This is the punch that raises braille dots: 45,000 times a day it goes down by up to 4 mm and presses 0.2 mm paper into a 90 degree conical pit, 1.6 mm across, with up to 40 N, to give a dot 0.5 mm high. Heights count from its tip at rest: a bronze bush of 4 mm bore guides it from 4.6 to 12.6 mm, a return spring (5.3 mm inside, 6.5 outside) stands on the bush and needs a seat at 25 mm, and the solenoid's 4 mm push rod bears on its top at 28 mm, after coming in sideways during assembly. A retaining plate with a 5 mm slot lies 0.3 mm above the top; 40 are needed a year, plus spares.

Wear at the tip and in the bush decides the material: O1 tool steel, turned with stock on the shank, hardened, then ground where it runs.

The tip is a 1 mm ball. With 0.2 mm paper round it, it settles in the cone so that the dot is 0.5 mm high. Behind the ball a short 1 mm neck runs to 1.5 mm, where 40 N gives 40/0.785 = 51 MPa. A cone then widens to the shank at 5 mm.

The shank is 3.97 mm across. Its 0.03 mm of play in the 8 mm bush lets the tip stray by about 0.05 mm at the bottom, where the pit centres it.

The head is 8 mm across and 3 mm high. It covers the spring and can't pass the 5 mm slot. A 0.6 mm fillet under it strengthens the corner and still clears the spring. The 0.8 mm chamfer on top lets the push rod ride up as it comes in.

The part in build123d (millimetres):

```python
"""Stylus. The tip is at z = 0; its ball presses the sheet into a pit of the die."""

from build123d import *

STYLUS_L, STYLUS_D, STYLUS_PLAY, STYLUS_HEAD, STYLUS_R, STYLUS_TIP = 28, 4, 0.03, (8, 3), 0.6, (1, 1.5, 5)  # tip: diameter, straight, end of the cone
STYLUS_CHAMFER = 0.8  # the push rod rides up it as the solenoid goes in

tip, shank, head = STYLUS_TIP[0] / 2, (STYLUS_D - STYLUS_PLAY) / 2, STYLUS_HEAD[0] / 2
with BuildPart() as stylus:
    with BuildSketch(Plane.XZ) as half:
        with BuildLine():
            RadiusArc((0, 0), (tip, tip), -tip)
            Polyline((tip, tip), (tip, STYLUS_TIP[1]), (shank, STYLUS_TIP[2]), (shank, STYLUS_L - STYLUS_HEAD[1]), (head, STYLUS_L - STYLUS_HEAD[1]), (head, STYLUS_L), (0, STYLUS_L), (0, 0))
        make_face()
        fillet(half.vertices().sort_by_distance((shank, STYLUS_L - STYLUS_HEAD[1], 0))[0], STYLUS_R)
        chamfer(half.vertices().sort_by_distance((head, STYLUS_L, 0))[0], STYLUS_CHAMFER)
    revolve(axis=Axis.Z)

result = stylus.part
```
